An inductive switch tells a small lift that it has reached its top. This part holds that switch beside the moving slider.

From the lead screw's axis and the carriage's top, in mm (x forward, y sideways, z up):
- Fix to the column's flat back at x = -30. It is 28 wide and has one M4 thread at y 0, z 67.5, in a groove 6.2 wide.
- Switch: M8 x 1, 26 long, with two nuts, 13 across flats and 4 thick. Its axis runs along y at x 0, z 67. Its face stands at y -30.8, looking toward +y.
- The slider with its screw heads sweeps out to y -30, from x -18 forward.
- The gap to the target is 0.8 and must be adjustable. The switch sees steel reliably to 1.6.
- Load: the switch and a light tug on its lead. One a year.

The fixing is behind the column and the switch is beside it, so the simplest shape is an angle that wraps one corner. I cut it from 2 mm S355 by laser, bend it once and zinc plate it.

The back leg lies flat on the column and spans its full width and the groove, so one M4 screw clamps it firmly. The side leg stands at y -43 to -41. That is 11 mm clear of the sweeping screw heads, and the inner nut takes up only 4 mm of it.

The switch goes through a plain 8.2 mm hole. Its two nuts set the gap, so the sheet needs no slot and no tight bend tolerance. The leg runs on to x = 7, which backs the nut's 13 mm flats.

The part is 23 mm high, enough for the nuts' corners. With a single screw only friction stops it from turning, which is acceptable for a switch that nothing touches.

The model, in CadQuery:

```python
"""Upper head bracket."""

import cadquery as cq

CLEARANCE = {2: 2.4, 3: 3.4, 4: 4.5, 5: 5.5}
SHEET_T = 2  # the bent steel brackets
SWITCH_HOLE = 8.2
SCREW_W = 30
EAR_X = 7
EAR_Y = (-43, 18)
EAR_H = 23
UPPER_EAR_Z = 56
UPPER_SWITCH_Z = 67


def bent_angle(under):
    """An angle of sheet, bent at an inside radius of one thickness."""
    x, y = -SCREW_W - SHEET_T, EAR_Y[0]
    inner = (x + SHEET_T, y + SHEET_T)
    return (
        cq.Workplane("XY", origin=(0, 0, under))
        .polyline([
            (x, EAR_Y[1]),
            (x, y),
            (EAR_X, y),
            (EAR_X, inner[1]),
            inner,
            (inner[0], EAR_Y[1]),
        ])
        .close()
        .extrude(EAR_H)
        .edges(cq.selectors.NearestToPointSelector((*inner, under + EAR_H / 2)))
        .fillet(SHEET_T)
        .edges("|Z")
        .edges("<X and <Y")
        .fillet(2 * SHEET_T)
    )


def ear(under, screw_z, switch_z):
    """An angle round the column's back, with a hole for its screw and one for a switch."""
    return (
        bent_angle(under)
        .copyWorkplane(cq.Workplane("YZ", origin=(-SCREW_W, 0, screw_z)))
        .circle(CLEARANCE[4] / 2)
        .cutBlind(-SHEET_T)
        .copyWorkplane(cq.Workplane("XZ", origin=(0, EAR_Y[0], switch_z)))
        .circle(SWITCH_HOLE / 2)
        .cutBlind(-SHEET_T)
    )


result = ear(UPPER_EAR_Z, UPPER_EAR_Z + EAR_H / 2, UPPER_SWITCH_Z)
```
